- Guides the front of a sliding drawbar in a spindle shaft. It also works as a valve: air from the hollow bar may pass forward only while a tool is released. Otherwise it must hold 50 bar cutting fluid.
- Datum: the collar's front face with a tool clamped, z = 0.
- Drawbar: M9 × 0.75, z 0 to 18, with a 3 mm wide groove and two 2 mm outlets at z 5.5.
- Shaft: nitrided bore 14 mm from z 0.8 to a shoulder at z 20.5, where the bore drops to 11 mm. In front of it a cone opens to 15.4 mm.
- Strokes: 3.5 mm forward to release; 2.5 mm back onto the shoulder when no tool is there, with up to 2.4 kN.
- Turns with the shaft at 42,000 rpm.
- 300 a year.

Bronze CuAl10 slides well on the nitrided bore and takes the stop: 2,400 N on about 37 mm² is 65 MPa. The collar is turned to 13.96 mm and is 18 mm long, so it meets the shoulder after exactly 2.5 mm.

Two O-rings, at z 2 and 11.5, lie on either side of the air port. While clamped both sit in the 14 mm bore. They seal on the same diameter, so the 50 bar between them gives no push along the axis.

Moving 3.5 mm forward takes the front ring out of the bore. A shallow step ahead of the port groove then opens the way to the cone, and air flows.

A recess in the thread joins the bar's outlets to two 2 mm holes, whatever angle the thread stops at. It also lets the 50 bar into the thread, so the collar is screwed on with thread locker all round the thread on both sides of the recess, which seals it and keeps the collar from working loose. The recess and the holes must stay free of it. Flats 12 mm across at the rear take the spanner.

The model, in build123d:

```python
"""Guide collar."""

from math import inf, radians, tan
from typing import NamedTuple
from build123d import *

EDGE = 0.4  # chamfer on turned edges
RUN = 0.04


class Step(NamedTuple):
    """One length of a turned face, up to z = to: plain, tapering to d2, or threaded."""
    d: float
    to: float
    edges: tuple = (EDGE, EDGE)
    d2: float = 0
    pitch: float = 0


class Groove(NamedTuple):
    z: float  # its middle
    width: float
    d: float  # its floor


class Turned(NamedTuple):
    start: float
    outside: list
    inside: list
    grooves: list = []
    recesses: list = []  # grooves in the bore
    reliefs: list = []  # shallow ones with ramps, which let O-rings pass a cross hole


class Cross(NamedTuple):
    """A radial hole from radius outer down to inner, its mouth tapped to thread_depth or countersunk to sink."""
    angle: float
    z: float
    outer: float
    inner: float
    d: float
    thread: float = 0
    thread_depth: float = 0
    sink: float = 0


def evenly(count, first=0):
    return [first + 360 * k / count for k in range(count)]


BODY_D = 120
THIN_SEAL_W, THIN_SEAL_DEEP = 2, 1.2  # O-ring groove for a cord of 1.5
RAMP = 18
GUIDE_D = 14
GUIDE_L = 18
GUIDE_THREAD = 9
AIR_PORT, AIR_PORT_W, AIR_HOLE, VALVE_SEALS = 5.5, 3, 2, (2, 11.5)
GUIDE = Turned(0, [Step(GUIDE_D - RUN, GUIDE_L, (0.2, EDGE))], [Step(GUIDE_THREAD, GUIDE_L, (0, 0), pitch=0.75)],
               [*[Groove(z, THIN_SEAL_W, GUIDE_D - 2 * THIN_SEAL_DEEP) for z in VALVE_SEALS], Groove(AIR_PORT - 0.5, AIR_PORT_W + 1, GUIDE_D - 0.8), Groove(AIR_PORT, AIR_PORT_W, GUIDE_D - 1.6)],
               [Groove(AIR_PORT, AIR_PORT_W, GUIDE_THREAD + 1)])
GUIDE_CROSS = [Cross(a, AIR_PORT, GUIDE_D / 2, GUIDE_THREAD / 2, AIR_HOLE) for a in evenly(2)]
GUIDE_FLATS = (12, GUIDE_L - 4, GUIDE_L)
UP = (Align.CENTER, Align.CENTER, Align.MIN)
TURNED_OVER = Rot(180, 0, 0)


def outline(start, steps, side):
    """(radius, z) along a stepped outside (side 1) or bore (side -1), with its proud corners chamfered."""
    points = []
    for before, step, after in zip([None, *steps], steps, [*steps[1:], None]):
        z, r0, r1 = before.to if before else start, step.d / 2, (step.d2 or step.d) / 2
        slope = (r1 - r0) / (step.to - z)
        rise = side * (r0 - (before.d2 or before.d) / 2) if before else inf
        fall = side * (r1 - after.d / 2) if after else inf
        c0, c1 = (max(0, min(edge, height)) for edge, height in zip(step.edges, (rise, fall)))
        points += [(r0 - side * c0, z), (r0 + slope * c0, z + c0), (r1 - slope * c1, step.to - c1), (r1 - side * c1, step.to)]
    return list(dict.fromkeys((round(r, 4), round(z, 4)) for r, z in points))


def ramped(groove):
    """(radius, z) along a relief in a bore, from 1 below its floor on one ramp to the same on the other."""
    return [(groove.d / 2 - below, groove.z + way * (groove.width / 2 + below / tan(radians(RAMP)))) for way, below in ((-1, 1), (-1, 0), (1, 0), (1, 1))]


def half_section(shape):
    with BuildSketch(Plane.XZ) as sketch:
        Polygon(*outline(shape.start, shape.outside, 1), *outline(shape.start, shape.inside, -1)[::-1], align=None)
        for grooves, side in ((shape.grooves, Align.MIN), (shape.recesses, Align.MAX)):
            for groove in grooves:
                with Locations((groove.d / 2, groove.z)):
                    Rectangle(BODY_D, groove.width, align=(side, Align.CENTER), mode=Mode.SUBTRACT)
        for groove in shape.reliefs:
            Polygon(*ramped(groove), align=None, mode=Mode.SUBTRACT)
    return sketch.sketch


def point_length(d, angle=140):
    return d / 2 / tan(radians(angle / 2))


def twist_drill(d, depth, angle=140):
    Cylinder(d / 2, depth, align=UP, mode=Mode.SUBTRACT)
    with Locations((0, 0, depth)):
        Cone(d / 2, 0, point_length(d, angle), align=UP, mode=Mode.SUBTRACT)


def drill(patterns):
    for holes in patterns:
        depth, way = abs(holes.depth), Rot() if holes.depth > 0 else TURNED_OVER
        with Locations(*[Pos(x, y, holes.z) * way for x, y in holes.places]):
            if holes.kind == "sink":
                Cone(holes.d / 2, 0, depth, align=UP, mode=Mode.SUBTRACT)
            elif holes.kind == "drill" and not holes.pitch:
                twist_drill(holes.d, depth)
            else:
                Cylinder(holes.d / 2, depth, align=UP, mode=Mode.SUBTRACT)
            if holes.pitch:
                twist_drill(core(holes.d, holes.pitch), depth + 3 * holes.pitch)


def core(d, pitch):
    """The stock drill for a thread."""
    return round(d - pitch + 0.001, 1)


def radial(angle, radius, z):
    return Rot(0, 0, angle) * Pos(radius, 0, z) * Rot(0, 90, 0)


def cross_drill(holes):
    for hole in holes:
        with Locations(radial(hole.angle, hole.outer, hole.z) * TURNED_OVER):
            twist_drill(hole.d, hole.outer - hole.inner, 118)
            if hole.thread:
                Cylinder(hole.thread / 2, hole.thread_depth, align=UP, mode=Mode.SUBTRACT)
            if hole.sink:
                Cone(hole.sink / 2, 0, hole.sink / 2, align=UP, mode=Mode.SUBTRACT)


def flats(across, low, high):
    with Locations((0, 0, low)), PolarLocations(across, 2, 90):
        Box(across, 2 * across, high - low, align=UP, mode=Mode.SUBTRACT)


shape = GUIDE
holes = ()
cross = GUIDE_CROSS
spanner = GUIDE_FLATS

with BuildPart() as piece:
    revolve(half_section(shape), Axis.Z)
    drill(holes)
    cross_drill(cross)
    if spanner:
        flats(*spanner)

result = piece.part
```
